Students swap a robot's battery between matches, and this holder, one a year, locates it on a flat deck. The battery is 181 mm long, 76 wide and 167 high, weighs 5.9 kg and is clamped from above by a bar on two M6 rods that rise through the deck 102 mm either side of its centre, in line with its length. The holder also carries half of a battery connector, facing forward on the long front side: its centre is 124 mm above the deck and 20 mm to the right of the battery's centre, seen from the front, with two M3 button screws 19 mm apart, one above the other, whose 1.65 mm heads lie on the battery's side, and its mate is pulled off sideways with about 50 N. Other robots will bump this one.

The rods hold the battery down, so the tray only has to stop it from sliding and carry the connector. That makes a simple folding: 2 mm 5052-H32, which bends without cracking, cut by laser and painted black.

Two walls 24 mm high stand 80 mm apart inside, which keeps the 76 mm battery clear of the 2 mm bend radii. The ends stay open. The floor is 230 mm long, so the M6 rods pass through it beyond the battery and fix the tray as well. With the nuts straight on the floor, only the clamp's friction holds the battery endways, and a bump can slide it 102 - 90.5 - 5 = 6.5 mm until it strikes the 10 mm nut on a rod. So a round aluminium spacer, 20 mm outside, 10 mm high and bored 6.4 mm, goes under each of these nuts; that leaves 102 - 90.5 - 10 = 1.5 mm at each end.

A tongue 50 mm wide rises from the front wall to 141.5 mm for the connector. The pull runs parallel to the tongue: 50 N x 100 mm / 833 mm³ = 6 MPa. The low wall is folded first, while the side with the tall tongue still lies flat.

The model, in FreeCAD:

```python
"""Battery tray, lying on the outer face of its front wall. From that face, halfway along and level with the wall's
top edge beside the tongue, x runs down (the deck is at x = 24), y to the left as seen from the front, and z back
toward the battery."""

import FreeCAD as App
import Part
from FreeCAD import Vector

CLEAR = {3: 3.4, 4: 4.5, 5: 5.5, 6: 6.6, 8: 9}  # clearance holes for M3 to M8 screws
TUBE = 25
FRAME_LOW = 75
SHELF_Z = FRAME_LOW + TUBE
CROSS_Y = 200  # cross members under the deck
DECK_T = 4
DECK_Z = SHELF_Z + DECK_T
BATTERY, BATTERY_AT = (181, 76, 167), (18, -CROSS_Y)  # sealed lead battery, 12 V 18 Ah
SHEET_T = 2
TRAY_H = 24
ROD_X = 102
HOLD_L = 230
PLUG = (48, 35, 16)
PLUG_HOLES = 19
PLUG_AT = (38, 228)
PLUG_TAB = 50  # width of the tray's tongue that carries the fixed half
Y = Vector(0, 1, 0)
Z = Vector(0, 0, 1)


def bend_radius(thick):
    return thick if thick < 3 else 4


TRAY_W = BATTERY[1] + 2 * SHEET_T + 2 * bend_radius(SHEET_T)
plug_x, plug_y = DECK_Z + TRAY_H - PLUG_AT[1], BATTERY_AT[0] - PLUG_AT[0]
r = bend_radius(SHEET_T)


def edges_along_y(shape, x):
    return [e for e in shape.Edges
            if abs(e.CenterOfMass.x - x) < 1e-4 and abs(e.BoundBox.YLength - HOLD_L) < 1e-3]


# front wall, floor and back wall, with their bends
sheet = Part.makeBox(TRAY_H, HOLD_L, TRAY_W, Vector(0, -HOLD_L / 2, 0))
sheet = sheet.cut(Part.makeBox(TRAY_H - SHEET_T, HOLD_L, TRAY_W - 2 * SHEET_T, Vector(0, -HOLD_L / 2, SHEET_T)))
sheet = sheet.makeFillet(r, edges_along_y(sheet, TRAY_H - SHEET_T))
sheet = sheet.makeFillet(r + SHEET_T, edges_along_y(sheet, TRAY_H))

# tongue
tongue_l = PLUG[1] / 2 - plug_x
tongue = Part.makeBox(tongue_l, PLUG_TAB, SHEET_T, Vector(-tongue_l, plug_y - PLUG_TAB / 2, 0))
sheet = sheet.fuse(tongue).removeSplitter()

# the sheet's corners are the only edges as long as it is thick
sheet = sheet.makeFillet(3, [e for e in sheet.Edges if abs(e.Length - SHEET_T) < 1e-4])

holes = [Part.makeCylinder(CLEAR[3] / 2, SHEET_T, Vector(plug_x + dx, plug_y, 0), Z)
         for dx in (-PLUG_HOLES / 2, PLUG_HOLES / 2)]
for y in (ROD_X, -ROD_X):  # a spacer 20 x 10 under each rod's nut stops the battery endways
    holes.append(Part.makeCylinder(CLEAR[6] / 2, SHEET_T, Vector(TRAY_H - SHEET_T, y, TRAY_W / 2), Y.cross(Z)))

result = sheet.cut(holes)
Part.show(result)
```
